Behind the arms of a small drone, two horizontal plates must be tied together 21 mm apart, because a parachute canister stands on the upper one. There are four tie points: 24 mm to each side of the centreline, at 82 and at 90 mm behind the centre. At each, an M3 screw comes up through the lower plate and reaches 6 mm in, and another comes down through the upper plate and reaches 6.2 mm in. Someone pushing the canister's top backwards with 50 N pulls on a tie with up to 190 N. That makes 160 a year, used outdoors in mist.

Only the length matters here, so the post is sawn from bright 6 mm aluminium bar, which needs no turning outside, then faced to 21 mm and tapped at both ends.

The tie points are 8 mm apart in pairs, so 6 mm posts leave 2 mm between them. Round the M3 thread that is 1.5 mm of wall, 21 mm² of section, and 190 N makes 9 MPa.

Each end is threaded 7 mm deep, just past the longer screw, and drilled to 9 mm for the tap. That leaves 3 mm solid in the middle, so neither screw can run into the other. The rims have a 0.4 mm chamfer, and the posts are anodised.

The part in FreeCAD (millimetres):

```python
"""Tail post. Four of them tie the plates' tails into a box under the canister."""

import FreeCAD as App
import Part
from FreeCAD import Vector

PITCH = {3: 0.5, 4: 0.7, 5: 0.8, 6: 1.0}
M3_THREAD, M3_DRILL = 7, 9  # depths of a blind M3 hole
LEAD_IN = 0.4
ARM_Z = 289
CLAMP_H = 10
SADDLE_H = 11
LOWER_TOP = ARM_Z - CLAMP_H
UPPER_Z = ARM_Z + SADDLE_H
POST_D = 6
TAIL_POST_H = UPPER_Z - LOWER_TOP


def core(d):
    return d - PITCH[d]


height = TAIL_POST_H

piece = Part.makeCylinder(POST_D / 2, height)
piece = piece.makeChamfer(LEAD_IN, [e for e in piece.Edges if isinstance(e.Curve, Part.Circle)])
for z, direction in ((0, Vector(0, 0, 1)), (height, Vector(0, 0, -1))):
    piece = piece.cut(Part.makeCylinder(1.5, M3_THREAD, Vector(0, 0, z), direction))
    piece = piece.cut(Part.makeCylinder(core(3) / 2, M3_DRILL, Vector(0, 0, z), direction))

result = piece
Part.show(result)
```
